- It guards a cable harness that passes through a hollow robot motor. Datum: the face between motor and reducer.
- Front end: fixed in the reducer's output, a 19.98 mm bore, from 37 to 41 mm ahead. It turns with this, ±170°.
- Rear end: runs in a plastic bush of 20.3 mm bore, down to a step 90.5 mm behind the datum.
- Around it the motor shaft, 22 mm bore, spins at up to 5,670 rpm. On the shaft's rear end spin the encoder's hub, 21 mm bore, and its code ring, 20.8 mm bore, from 77 to 79.7 mm behind the datum.
- Inside: a braided harness about 12 mm thick, which twists with the joint.
- Load: only the harness's rubbing and a light side push.
- Needed: 1,500 a year, in dry air.

Without a tube the harness would rub on a shaft that spins at 5,670 rpm. The tube turns only with the slow output, so the wires see a surface that turns at most 170° each way.

The two bores call for a 20 mm outside: 0.02 mm of press in the reducer and 0.3 mm of play in the bush. That leaves 1 mm all round to the shaft, but only 0.4 mm to the code ring. The bush lets the tube move 0.15 mm aside, so at least 0.25 mm is left there. I take a 1 mm wall, which gives an 18 mm bore. The 12 mm harness fills (12/18)² = 44% of it and can twist freely.

The length is 131 mm, from 41 mm ahead to 90 mm behind, so the rear end stops 0.5 mm short of the bush's step.

Drawn 304 tube needs only sawing, grinding to size and chamfering. The harness twists against the front end, where a sharp edge could cut through the braid to live wires. So both ends have a 0.3 mm chamfer, inside and out, which leaves 0.4 mm of the wall flat. The outer one at the front also leads the tube into the reducer, where 3.4 mm of the 4 mm bore grips it, between the bore's own 0.3 mm chamfers. The steel does not rust and needs no coating that the braid could wear off.

CAD program (CadQuery, mm):

```python
"""Large cable tube."""

import cadquery as cq

EDGE = 0.3  # chamfer of a turned edge that a hand meets
GEAR_25 = dict(length=41)
PILOT = 2
LARGE = dict(gear=GEAR_25, stack=20, brake=19, tube=(18, 20))
MOTOR = dict(stack=-16, winding=4, shield=9)
TUBE_BUSH = dict(tube=4)
ANCHOR = dict(spacer=15)


def case_end(m):
    return MOTOR["stack"] - m["stack"] - MOTOR["winding"] - 1 - PILOT


def brake_back(m):
    return case_end(m) - MOTOR["shield"] - m["brake"]


def sleeve(bore, d, start, end, edge):
    return (
        cq.Workplane("XY", origin=(0, 0, start))
        .circle(d / 2)
        .circle(bore / 2)
        .extrude(end - start)
        .faces("|Z")
        .edges()
        .chamfer(edge)
    )


def tube_ends(m):
    """The cable tube is pressed into the reducer's output, and its rear end runs in the anchor's bush."""
    return brake_back(m) - ANCHOR["spacer"] - TUBE_BUSH["tube"], m["gear"]["length"]


result = sleeve(*LARGE["tube"], *tube_ends(LARGE), EDGE)  # the harness twists against the front end
```
